Side housing of a robot's hinged half. Datum: hinge axis; z from the fork's middle; x toward the frame plate.
- Pivot bearing, 12 mm across and 4 mm wide, its link-side face at z = 12. About 55 N radial.
- Link: turns below z = 12.
- Bracket: top at z = 12 from x = 38, with a 10 mm wide tenon up to z = 14, whose two corners at x = 38 are chamfered 1.2 mm. M2 threads at (40.9, ±9.6).
- Frame plate: back at x = 54.05. A 2 mm dowel stands out of it to x = 51.75, at y = -33.15 and z = 23, and backs the side wall.
- Cover: seats at z = 33.54, radius 36.2 running into straight sides. M2 screws at (6.4, ±33.3) and (-31.8, 0).
- Motor foot at z = 14, M2 screws at (35.6, -20.9) and (33.3, -29.8). Its gear crosses z = 14, from x = 42.2 on, and reaches y = -33.95.
- Seats at z = 17.2 with M2 screws: encoder (±10.5, 0), circuit board (12.5, 17) and (35.5, -7.5).
- Cable plugs, under 9 mm, pass 17 mm from the axis, at +118 or -118 degrees.
- Cable clamp: seats at z = 17.2, on a countersunk M2 screw put in from the link's side at (23, 30.2), which stays in as a stud.
- Gripped by hand. 200 a year.

This is a deep, open box with a bearing in its floor. I mill it from acetal: it is light, and 55 N on a 12 x 4 mm seat is only 1.1 MPa. The outline, bearing seat and lower holes are cut from the link's side, then the box is hollowed from the cover's side.

The gear sets the wall. It reaches y = -33.95 and the outside is at 36.2, so a 2 mm wall leaves 0.25 mm. The wall's end is free there, and a hand could press it onto the gear; the frame plate's dowel backs it after 0.05 mm. The floor is 2 mm too. It stops at x = 39.6, short of the gear, except for a 27 mm wide tongue that screws to the bracket and is slotted for its tenon. The slot's two inner corners have a radius of 1 mm: at the 1.7 mm of the floor's other corners, the tenon's chamfered corners would run into them by 0.07 mm.

The bearing presses into an 11.94 mm seat from the link's side, against a 1.2 mm lip with a 10.4 mm opening. The boss round it is lengthened to 27 mm to carry the encoder's screws. Two posts carry the board. Both cable holes are made in every cheek, so one piece serves either half.

The model, in CadQuery:

```python
"""Encoder cheek."""

import math
import cadquery as cq

SIDE = 72.4
HALF = SIDE / 2
END = 60.4  # hinge to the outer face of the frame plate
FRAME_T = 6.35
FRAME_X = END - FRAME_T
FORK_X = 38  # hinge to the floor of the fork
FORK = 24
COVER_T = 2.66
CHEEK_Z = HALF - COVER_T
EDGE = 0.3  # lead-in of the bearing's seat
PLAY = 0.05  # of the tenon in its slot
PITCH = {1.6: 0.35, 2: 0.4, 2.5: 0.45, 3: 0.5, 5: 0.8}
CLEAR = {1.6: 1.8, 2: 2.2, 2.5: 2.7, 3: 3.4}
SINK = 4.5  # ISO 10642 M2


def ring_of(radius, count, start=0):
    return [(radius * math.cos(math.radians(start + 360 * k / count)), radius * math.sin(math.radians(start + 360 * k / count))) for k in range(count)]


def both_sides(x, y):
    return [(x, y), (x, -y)]


CHEEK_SCREWS = [*both_sides(6.4, 33.3), (-31.8, 0)]
RIM_THREAD = 6
WALL, FLOOR, RIM_BOSS, POCKET_R = 2, 2, 2.9, 3.5
FLOOR_Z = FORK / 2 + FLOOR
FLOOR_END, TONGUE_X, TONGUE_W, NOTCH_R = 39.6, 43.4, 27, 1.7
TENON_W = 10
SLOT_R = 1  # clears the tenon's chamfered corners
TONGUE_SCREWS = both_sides(40.9, 9.6)
BOSS_R, BOSS_Z, BOSS_LIP = 8, 17.2, 10.4  # round the pivot bearing
CABLE_R, CABLE_ANGLE, CABLE_HOLE = 17, 118, 9  # the hinge cable's plugs pass this hole
GUIDE_SCREW = (23, 30.2)  # holds the cable's clamp; its head lies on the link's side
CABLE_HOLES = both_sides(*ring_of(CABLE_R, 1, CABLE_ANGLE)[0])
JUNCTION_SCREWS = [(12.5, 17), (35.5, -7.5)]
MODULE = 0.8
WORM_PD = 9.2
FACE_TEETH = 60
PIVOT_BEARING = (6, 12, 4, 0, 0)
PIVOT_FIT = 11.94
MOTOR_BLOCK_T = 4
MOTOR_RISE = 8.2
MOTOR_FEET = [4.6, -4.6]
MOTOR_BACK = 15.5  # from where the motor's axis meets that of the gear to the motor's face
ENCODER_SCREWS = [(10.5, 0), (-10.5, 0)]
HUB_FLANGE_T = 1
HUB_X = FRAME_X - HUB_FLANGE_T
PULLEY_W = 3.2
FACE_WHEEL_W = 4
WHEEL_RISE = 0.3
PULLEY_X = HUB_X - PULLEY_W
FACE_WORM_X = PULLEY_X - WHEEL_RISE - FACE_WHEEL_W / 2
FACE_WORM_Y = -(FACE_TEETH * MODULE + WORM_PD) / 2
FACE_MOTOR_Z, MOTOR_SLANT = FLOOR_Z + MOTOR_RISE, 14
POST_R = 3


def level(z):
    return cq.Workplane("XY", origin=(0, 0, z))


def under(z):
    """A face that looks down. Its y runs against the piece's."""
    return cq.Workplane(cq.Plane((0, 0, z), (1, 0, 0), (0, 0, -1)))


def turned_over(points):
    return [(x, -y) for x, y in points]


def drill(part, face, points, d, depth, sink=0):
    """Holes from a face inward, with a 90 degree countersink."""
    spots = part.copyWorkplane(face).pushPoints(points)
    if sink:
        return spots.cskHole(d, sink, 90, depth)
    return spots.hole(d, depth)


def core_depth(d, depth):
    return depth + 1.75 * PITCH[d]


def blind_thread(part, face, points, d, depth):
    part = drill(part, face, points, d - PITCH[d], core_depth(d, depth))
    return drill(part, face, points, d, depth)


def d_outline(face, radius, end):
    return (
        face.moveTo(0, radius)
        .threePointArc((-radius, 0), (0, -radius))
        .lineTo(end, -radius)
        .lineTo(end, radius)
        .close()
    )


def span(x0, x1, y0, y1, height):
    return cq.Workplane("XY").box(x1 - x0, y1 - y0, height, centered=False).translate((x0, y0, 0))


FACE_MOTOR_WAY = cq.Vector(math.cos(math.radians(MOTOR_SLANT)), -math.sin(math.radians(MOTOR_SLANT)), 0)
FACE_CORNER_AT = cq.Vector(FACE_WORM_X, FACE_WORM_Y, FACE_MOTOR_Z)
FACE_MOTOR = cq.Plane(FACE_CORNER_AT - FACE_MOTOR_WAY * MOTOR_BACK, cq.Vector(0, 0, 1).cross(FACE_MOTOR_WAY), FACE_MOTOR_WAY)


def motor_feet(motor):
    feet = [motor.toWorldCoords((x, 0, MOTOR_BLOCK_T / 2)) for x in MOTOR_FEET]
    return [(foot.x, foot.y) for foot in feet]


def cheek_room(z, pads=()):
    """The room above z as a cutter leaves it, with its corners rounded."""
    room = d_outline(level(z), HALF - WALL, END).extrude(-1)
    room = room.cut(level(z).pushPoints(CHEEK_SCREWS).circle(RIM_BOSS).extrude(-1))
    for x, y in pads:
        pad = level(z).center(x, (HALF + y) / 2).slot2D(HALF - y + 2 * POST_R, 2 * POST_R, 90).extrude(-1)
        room = room.cut(pad)
    return (
        room.faces(">Z").wires().toPending()
        .offset2D(-POCKET_R)
        .offset2D(POCKET_R)
        .extrude(HALF, combine=False)
    )


def floor_opening():
    """The floor ends short of the gears, but for a tongue that is screwed to the bracket."""
    inner = HALF - WALL
    opening = (
        span(FLOOR_END, END, -inner, inner, FLOOR_Z)
        .cut(span(FORK_X, TONGUE_X, -TONGUE_W / 2, TONGUE_W / 2, FLOOR_Z))
        .edges("|Z and <X")
        .fillet(NOTCH_R)
    )
    slot = (
        span(FORK_X, END, -(TENON_W + PLAY) / 2, (TENON_W + PLAY) / 2, FLOOR_Z)
        .edges("|Z and <X")
        .fillet(SLOT_R)
    )
    return opening.union(slot)


def cheek_blank(boss_length, pads=()):
    cheek = (
        d_outline(level(FORK / 2), HALF, FRAME_X)
        .extrude(CHEEK_Z - FORK / 2)
        .cut(cheek_room(BOSS_Z))
        .cut(cheek_room(FLOOR_Z, pads))
        .cut(floor_opening())
        .union(level(FLOOR_Z).slot2D(boss_length, 2 * BOSS_R).extrude(BOSS_Z - FLOOR_Z))
    )
    cheek = drill(cheek, level(BOSS_Z), [(0, 0)], BOSS_LIP, BOSS_Z)
    cheek = drill(cheek, under(FORK / 2), [(0, 0)], PIVOT_FIT, PIVOT_BEARING[2], PIVOT_FIT + 2 * EDGE)
    cheek = drill(cheek, level(FLOOR_Z), TONGUE_SCREWS, CLEAR[2], FLOOR)
    return blind_thread(cheek, level(CHEEK_Z), CHEEK_SCREWS, 2, RIM_THREAD)


cheek = cheek_blank(2 * (ENCODER_SCREWS[0][0] + POST_R), [GUIDE_SCREW])
cheek = cheek.union(level(FLOOR_Z).pushPoints(JUNCTION_SCREWS).circle(POST_R).extrude(BOSS_Z - FLOOR_Z))
cheek = drill(cheek, level(BOSS_Z), ENCODER_SCREWS + JUNCTION_SCREWS, 2, BOSS_Z)
cheek = drill(cheek, level(FLOOR_Z), CABLE_HOLES, CABLE_HOLE, FLOOR)  # the front half uses one, the rear half the other
cheek = drill(cheek, under(FORK / 2), turned_over(motor_feet(FACE_MOTOR)), CLEAR[2], FLOOR, SINK)
cheek = drill(cheek, under(FORK / 2), turned_over([GUIDE_SCREW]), 2, BOSS_Z - FORK / 2, SINK)  # tapped: the screw stays in as a stud

result = cheek
```
